A sliding battery cartridge needs a cover over its live terminals that also holds the blocks down. Heights are from the tray's underside, lengths from the case's front: the tray is 96 mm wide, with its rim at height 61.3 and ends at 3 and 578.4; block tops are at 102.7, terminals at 108.7, and foam strips 6 mm thick lie 40.5 mm each side of the middle. A handle (16 × 88, M4 at height 49.3, ±36) seats at 0.6, a plug (16 × 58, spigot 12 × 30, M4 at height 105.3, ±24) at 580.8. Both screw into nuts in the tray, which has two fingers at its rear, up to height 112.3, for the plug's. A fuse, 10.7 × 38, lies at length 115.7, 11 off centre; from it a lead 5.5 mm thick runs back along the block tops, under the catch. The case's rail passes at height 117.8, its rear face at 2.4, with teeth down to 112.8 beyond 43 from the middle; there the cartridge must stop after 250 mm, against 200 N, until a finger frees it. Indoors; 16,000 a year.

Insulation, a spring catch and 16,000 a year point to a moulding in flame-retardant PC-ABS. It is a hood with 2 mm walls, 54.5 mm deep, its top at height 116.3, 1.5 mm under the rail. Along both sides the top steps down to 111.3 to pass the teeth.

An apron covers the tray's front. Flat seats take handle and plug, whose screws also hold the lid. Two ribs, 1.2 mm wide, squeeze the foam from 6 to 4 mm, and a small cradle keeps the fuse in place.

The catch is a tongue 40 mm wide and 60 mm long, cut free by 2 mm slots and rooted at the rear, so a pull loads it in compression. It is 3 mm thick, with a 2 mm finger pad. Five barbs, 3.2 mm high, start at 252.4 and so meet the rail after 250 mm. They overlap it by 1.7 mm; the force to press them clear is to be tested.

CAD program (FreeCAD, mm):

```python
"""Lid. A deep hood that holds the blocks down and covers their terminals. Its catch stops the cartridge at the case's rail until a finger presses it.

x points down, and its zero is 59.3 above the tray's underside; y runs back from the case's front, and z across from the cartridge's middle.
"""

import math
import FreeCAD as App
import Part
from FreeCAD import Vector

WIDTH = 130
DEPTH = 640
T = 1.2
OUT_X = WIDTH / 2
IN_X = OUT_X - T
SCREW_CLEAR = 4.5
BAY = 98
KEY_X, KEY_Z = -53.5, 43  # teeth in the corners of each mouth pass the lid's shoulders, but not a tray that is turned over
SLIDE = (560, 10, 4.5)
BLOCK_H, BLOCK_L, BLOCK_W, BLOCKS = 101, 70, 90, 8
TRAY_W, TRAY_Y, TRAY_RIM_X, LINER_T = BAY - 2, (3, 578.4), -2, 0.5
TRAY_X = IN_X - SLIDE[2]
TRAY_MID = sum(TRAY_Y) / 2
BLOCK_X = TRAY_X - T - LINER_T
BLOCK_TOP = BLOCK_X - BLOCK_H
BLOCK_YS = [TRAY_MID + (i - (BLOCKS - 1) / 2) * BLOCK_L for i in range(BLOCKS)]
TOP_PAD = (BLOCKS * BLOCK_L, 7, 6)
TOP_PAD_Z = 40.5
LID_X, LID_WALL, SKIRT_X, APRON_X, LID_CHAMFER = -57, 2, TRAY_RIM_X - 0.5, BLOCK_X, 2
SHOULDER_X, SHOULDER_Z = KEY_X + 1.5, KEY_Z - 2
LID_Y, SEAT_Y = (TRAY_Y[0] - 2.05, TRAY_Y[1] + 2.55), (TRAY_Y[0] - 2.4, TRAY_Y[1] + 2.4)  # ends at the rim; seats of handle and plug
FUSE, FUSE_CRIMP = (10.7, 38), (6.5, 62)  # 10 x 38 link in its sleeve, and over its crimped ends
TRAVEL, CATCH_W, CATCH_T, CATCH_H = 250, 40, 3, 3.2  # at the catch, a cartridge's centre of mass is still in its bay
BARB_Y = 2 * T + TRAVEL
CATCH_Y = (BARB_Y - 16, BARB_Y + 44)
HANDLE = (16, 88, 36)
HANDLE_X = 10
HANDLE_PITCH = 72
PLUG_X = -46
PLUG_FLANGE = (16, 58, 3)
PLUG_SPIGOT = (12, 30, 3)
PLUG_PITCH = 48
PLUG_POLE = 11
DRAFT = 0.5
SIDES = (1, -1)

HANDLE_SCREWS = [(0, s * HANDLE_PITCH / 2) for s in SIDES]
LID_SCREWS = [(0, s * PLUG_PITCH / 2) for s in SIDES]
FUSE_AT = (BLOCK_YS[1], -PLUG_POLE)


def rectangle(x, y, z, length, width):
    """A wire on the plane at x that runs back from y, with its width centred on z."""
    low, high = z - width / 2, z + width / 2
    return Part.makePolygon([
        Vector(x, y, low),
        Vector(x, y + length, low),
        Vector(x, y + length, high),
        Vector(x, y, high),
        Vector(x, y, low),
    ])


def drafted(x, at, length, width, height, draft=DRAFT):
    """A block that stands on the plane at x and narrows by the draft."""
    narrowing = 2 * abs(height) * math.tan(math.radians(draft))
    end_length = length - narrowing
    base = rectangle(x, at[0] - length / 2, at[1], length, width)
    end = rectangle(x + height, at[0] - end_length / 2, at[1], end_length, width - narrowing)
    return Part.makeLoft([base, end], True)


def lid_body(inset):
    """The lid's drafted outside (inset 0), or the room in it, with a shoulder along each side."""
    shoulder, side = SHOULDER_X + inset, SHOULDER_Z - inset
    body = drafted(
        SKIRT_X,
        (sum(LID_Y) / 2, 0),
        LID_Y[1] - LID_Y[0] - 2 * inset,
        TRAY_W - 2 * inset,
        LID_X - SKIRT_X + inset,
    )
    if not inset:
        back = max(body.Faces, key=lambda f: f.CenterOfMass.y)
        edges = [e for e in back.Edges if e.CenterOfMass.x < SKIRT_X - 1]
        body = body.makeChamfer(LID_CHAMFER, edges)
    profile = Part.makePolygon([
        Vector(shoulder, 0, side),
        Vector(shoulder, 0, BAY),
        Vector(shoulder - 6, 0, BAY),
        Vector(shoulder - 6, 0, side - 0.2),
        Vector(shoulder, 0, side),
    ])
    corner = Part.Face(profile).extrude(Vector(0, DEPTH, 0))
    return body.cut(corner).cut(corner.mirror(Vector(0, 0, 0), Vector(0, 0, 1)))


def lid_holes():
    """Screw holes through both ends, and the plug's window."""
    handle_end = [
        Part.makeCylinder(SCREW_CLEAR / 2, 2.6, Vector(HANDLE_X + x, SEAT_Y[0], z), Vector(0, 1, 0))
        for x, z in HANDLE_SCREWS
    ]
    plug_end = [
        Part.makeCylinder(SCREW_CLEAR / 2, 2.6, Vector(PLUG_X + x, SEAT_Y[1], z), Vector(0, -1, 0))
        for x, z in LID_SCREWS
    ]
    window_x, window_z = PLUG_SPIGOT[0] + 0.4, PLUG_SPIGOT[1] + 0.4
    window = Part.makeBox(
        window_x, 2.6, window_z, Vector(PLUG_X - window_x / 2, SEAT_Y[1] - 2.6, -window_z / 2)
    )
    return handle_end + plug_end + [window]


inside, lean = LID_X + LID_WALL, (APRON_X - SKIRT_X) * math.tan(math.radians(DRAFT + 0.05))
lid = lid_body(0).cut(lid_body(LID_WALL))

# Apron over the tray's front, and square seats for handle and plug
apron = Part.makeLoft([
    rectangle(SKIRT_X, LID_Y[0], 0, LID_WALL, BLOCK_W + 1),
    rectangle(APRON_X, LID_Y[0] - lean, 0, LID_WALL, BLOCK_W + 1 - 4 * lean),
], True)
handle_seat = Part.makeBox(
    HANDLE[0], 1, HANDLE[1], Vector(HANDLE_X - HANDLE[0] / 2, SEAT_Y[0], -HANDLE[1] / 2)
)
plug_seat = Part.makeBox(
    PLUG_FLANGE[0], 1, PLUG_FLANGE[1],
    Vector(PLUG_X - PLUG_FLANGE[0] / 2, SEAT_Y[1] - 1, -PLUG_FLANGE[1] / 2),
)
lid = lid.fuse(apron).fuse(handle_seat).fuse(plug_seat)
for hole in lid_holes():
    lid = lid.cut(hole)

# Ribs that press the top pads, and the fuse's cradle
for s in SIDES:
    lid = lid.fuse(
        drafted(
            SHOULDER_X + LID_WALL,
            (TRAY_MID, s * TOP_PAD_Z),
            TOP_PAD[0] - 10,
            1.2,
            BLOCK_TOP - 2 * TOP_PAD[2] / 3 - SHOULDER_X - LID_WALL,
        )
    )
lid = lid.fuse(drafted(inside, FUSE_AT, FUSE[1] + 3.6, FUSE[0] + 3.6, 8))
for start, (d, length) in ((-0.5, FUSE), (2.5, FUSE_CRIMP)):
    lid = lid.cut(drafted(inside + start, FUSE_AT, length + 0.6, d + 0.6, 8 - start, -DRAFT))

# Catch: a thicker tongue between round-ended slots, with five barbs; its finger pad stays thin, to clear the lead under it
tongue = Part.makeBox(
    CATCH_T - LID_WALL, CATCH_Y[1] - BARB_Y + 10, CATCH_W, Vector(inside, BARB_Y, -CATCH_W / 2)
)
p1 = Vector(LID_X, CATCH_Y[0] - 2, -CATCH_W / 2 - 2)
p2 = Vector(LID_X, CATCH_Y[1] - 1, -CATCH_W / 2 - 2)
p3 = Vector(LID_X, CATCH_Y[1] - 1, -CATCH_W / 2)
p4 = Vector(LID_X, CATCH_Y[0], -CATCH_W / 2)
p5 = Vector(LID_X, CATCH_Y[0], CATCH_W / 2)
p6 = Vector(LID_X, CATCH_Y[1] - 1, CATCH_W / 2)
p7 = Vector(LID_X, CATCH_Y[1] - 1, CATCH_W / 2 + 2)
p8 = Vector(LID_X, CATCH_Y[0] - 2, CATCH_W / 2 + 2)
outline = Part.Wire([
    Part.LineSegment(p1, p2).toShape(),
    Part.Arc(p2, Vector(LID_X, CATCH_Y[1], -CATCH_W / 2 - 1), p3).toShape(),
    Part.LineSegment(p3, p4).toShape(),
    Part.LineSegment(p4, p5).toShape(),
    Part.LineSegment(p5, p6).toShape(),
    Part.Arc(p6, Vector(LID_X, CATCH_Y[1], CATCH_W / 2 + 1), p7).toShape(),
    Part.LineSegment(p7, p8).toShape(),
    Part.LineSegment(p8, p1).toShape(),
])
slots = Part.Face(outline).extrude(Vector(LID_WALL, 0, 0))
lid = lid.fuse(tongue).cut(slots)
for z in range(-8, 9, 4):
    barb = Part.makeLoft([
        rectangle(LID_X, BARB_Y, z, 16, 2),
        rectangle(LID_X - CATCH_H, BARB_Y + 0.04, z, 3, 2 - 2 * 0.04),
    ], True)
    lid = lid.fuse(barb)

result = lid.removeSplitter()
Part.show(result)
```
